This is the main plate of a trailing suspension arm, eight to a machine and 400 a year. The wheel's axle is the datum. A sleeve of 28 mm outside diameter carries the axle there. The arm's pivot tube, 35 mm outside, passes through the plate 84 mm ahead and 114 mm up. The lower eye of a spring strut is pinned 34 mm ahead and 2 mm up, by an M10 bolt put in from the outboard side.

The strut's middle plane lies 25 mm outboard of the plate's outboard face. A wheel disc turns 12 mm inboard of the same face, and covers the eye. The worst bump pulls at the pivot with 4,900 N, nearly in line with the part but in the strut's middle plane. With only the inner disc loaded, 210 N m bend it sideways and 200 twist it. Tube and sleeve are weldable steel. Expect mud.

The plate must fit into 12 mm beside a turning wheel, so it is a flat 10 mm S355 blank, laser cut, with 2 mm left to the disc. There is no room for a nut at the strut's eye; the plate itself is tapped M10. The thread is cut after welding, so that it lines up with the rest of the fork.

The outline is a taut line round three bosses, of 22 mm radius at axle and pivot and 14 mm at the eye. The load passes 30 mm beside the plate's middle and bends it sideways by 4,900 × 30 = 147 N m. Just below the pivot the plate is 48 mm wide, which makes about 190 MPa with the pull along the plate, against a yield of 355. With only the inner disc loaded it reaches about 370, past the yield, so S355 is too weak. The blank must be S500MC instead, equally thick and weldable, with a yield of 500, and the welded arm still needs a test under this load.

The holes for tube and sleeve are 0.2 mm over size, enough to slip them in for welding.

CAD program (CadQuery, mm):

```python
"""Arm plate."""

import math
import cadquery as cq

SEAM = 0.2
PIVOT = (-84, 114)
EYE = (-34, 2)
ARM_T = 10
TUBE_D = 35
SLEEVE_D = 28
STRUT_BOLT = 10
AXLE_BOSS, PIVOT_BOSS, EYE_BOSS = ((0, 0), SLEEVE_D / 2 + 8, SLEEVE_D + SEAM), (PIVOT, TUBE_D / 2 + 4.5, TUBE_D + SEAM), (EYE, 14)  # centre, radius, hole


def arm_outline(*bosses):
    """About its road wheel's axle."""
    outline = loop_lines([boss[:2] for boss in bosses])
    for centre, _, hole in bosses:
        outline = outline.moveTo(*centre).circle(hole / 2)
    return outline


def loop_turns(circles):
    """For a taut loop round circles (centre, radius), listed anticlockwise: the angle at which it leaves each one."""
    pairs = zip(circles, circles[1:] + circles[:1])
    return [math.degrees(math.atan2(b[1] - a[1], b[0] - a[0]) - math.acos((ra - rb) / math.dist(a, b))) % 360 for (a, ra), (b, rb) in pairs]


def spot(circle, angle):
    (x, y), radius = circle
    return x + radius * math.cos(math.radians(angle)), y + radius * math.sin(math.radians(angle))


def loop_lines(circles):
    """That loop's arcs and straights, in order from the first circle."""
    leaves = loop_turns(circles)
    lines = cq.Workplane("XY").moveTo(*spot(circles[0], leaves[-1]))
    for k, circle in enumerate(circles):
        start, sweep = leaves[k - 1], (leaves[k] - leaves[k - 1]) % 360
        lines = lines.threePointArc(spot(circle, start + sweep / 2), spot(circle, leaves[k]))
        if k < len(circles) - 1:
            lines = lines.lineTo(*spot(circles[k + 1], leaves[k]))
    return lines.close()


plate = arm_outline(AXLE_BOSS, PIVOT_BOSS, (*EYE_BOSS, STRUT_BOLT)).extrude(ARM_T)  # tapped for the strut's bolt

result = plate
```
